Two small rollers carry a robot's squeegee and set how far its blades bend. Design the arm for the right-hand roller.

The datum is an upright M8 stud. The arm rests on a nut on this stud, 61 mm over the floor, and a hand knob with a 16 mm face clamps it from above. Turning the nut raises the arm by up to 6 mm as the blades wear. An upright 4 mm pin, 10.5 mm ahead of the stud, stops it from turning. The roller is 40 mm in diameter and 14 mm wide and turns on an 8 mm pin. Its axis lies across the machine, 50 mm ahead of the stud and 23 mm over the floor, and its outer face is 15.8 mm outboard of the stud. Both heights over the floor are with the blades unbent; at work the blades bend by 3 mm, and the roller lands. At worst one roller carries the whole squeegee, 60 N. It runs in dirty water. Yearly need: 300.

The roller sits ahead of the stud and 38 mm under the arm's seat, so I use a flat strip with one flange bent down on the outboard side. The roller runs inside the flange, under the strip.

3 mm S235 is enough. The weakest place is the hole for the locating pin, where 22 − 4.4 = 17.6 mm of width remains. There 60 × 39.5 = 2.4 N m acts on 17.6 × 3² / 6 = 26.4 mm³: 90 MPa of 235.

The stud hole is 8.4 mm and the pin hole 4.4 mm, so that the arm slides up and down by hand after coating. The flange is 26 mm wide with a rounded end, and reaches 11 mm below the roller's axis; with the roller on the floor, that leaves 20 − 11 = 9 mm under it. The part is laser-cut, bent, tumbled to break its edges, and powder coated.

CAD program (CadQuery, mm):

```python
"""Right roller arm. +x is forward, +y left; z = 0 on the floor, and the stud's axis stands at x = -166, y = 0."""

import cadquery as cq

PIN_HOLE = 8.2
TOP_T = 6
ARM_T = 3
SQUEEGEE_Z = (22, 49)
SQUEEGEE_TOP = SQUEEGEE_Z[1] + TOP_T
ARM_KNOBS = (-166, 178)
ROLLER_D = 40
ROLLER_X = -116
ARM_HALF = 9
ARM_PIN_X = -155.5
ROLLER_Z = ROLLER_D / 2 + 3  # as set, the rollers land when the blades have bent by 3
HEIGHT_STUD = (8, 75)
ARM_Z = SQUEEGEE_TOP + 6


def make_left_roller_arm():
    """y = 0 at the stud that carries it; a pin keeps it straight."""
    t, x = ARM_T, ARM_KNOBS[0]
    plate = (
        cq.Workplane("XY", origin=(x - 12, 0, ARM_Z))
        .box(ROLLER_X + 13 - (x - 12), 2 * (ARM_HALF + 2), t, centered=(False, True, False))
        .edges("|Z and <X").fillet(8)
        .edges("|Z and >X and <Y").fillet(4)
        .faces(">Z").workplane(origin=(0, 0, 0))
        .pushPoints([(x, 0)]).hole(HEIGHT_STUD[0] + 0.4)
        .faces(">Z").workplane(origin=(0, 0, 0))
        .pushPoints([(ARM_PIN_X, 0)]).hole(4.4)
    )

    # The flange in section, bent down on an inside radius of t
    bend_y, bend_z = ARM_HALF + 4, ARM_Z - t
    low = ROLLER_Z - 11
    flange = (
        cq.Workplane("YZ", origin=(ROLLER_X, 0, 0))
        .moveTo(ARM_HALF, ARM_Z)
        .lineTo(bend_y, ARM_Z)
        .tangentArcPoint((bend_y + t, bend_z), relative=False)
        .lineTo(bend_y + t, low)
        .lineTo(bend_y + 2 * t, low)
        .lineTo(bend_y + 2 * t, bend_z)
        .tangentArcPoint((bend_y, ARM_Z + t), relative=False)
        .lineTo(ARM_HALF, ARM_Z + t)
        .close()
        .extrude(13, both=True)
        .edges("|Y and <Z").fillet(12)
    )
    pin_hole = cq.Workplane("XZ", origin=(ROLLER_X, 0, ROLLER_Z)).circle(PIN_HOLE / 2).extrude(-30)

    return plate.union(flange).cut(pin_hole)


result = make_left_roller_arm().mirror("XZ")
```
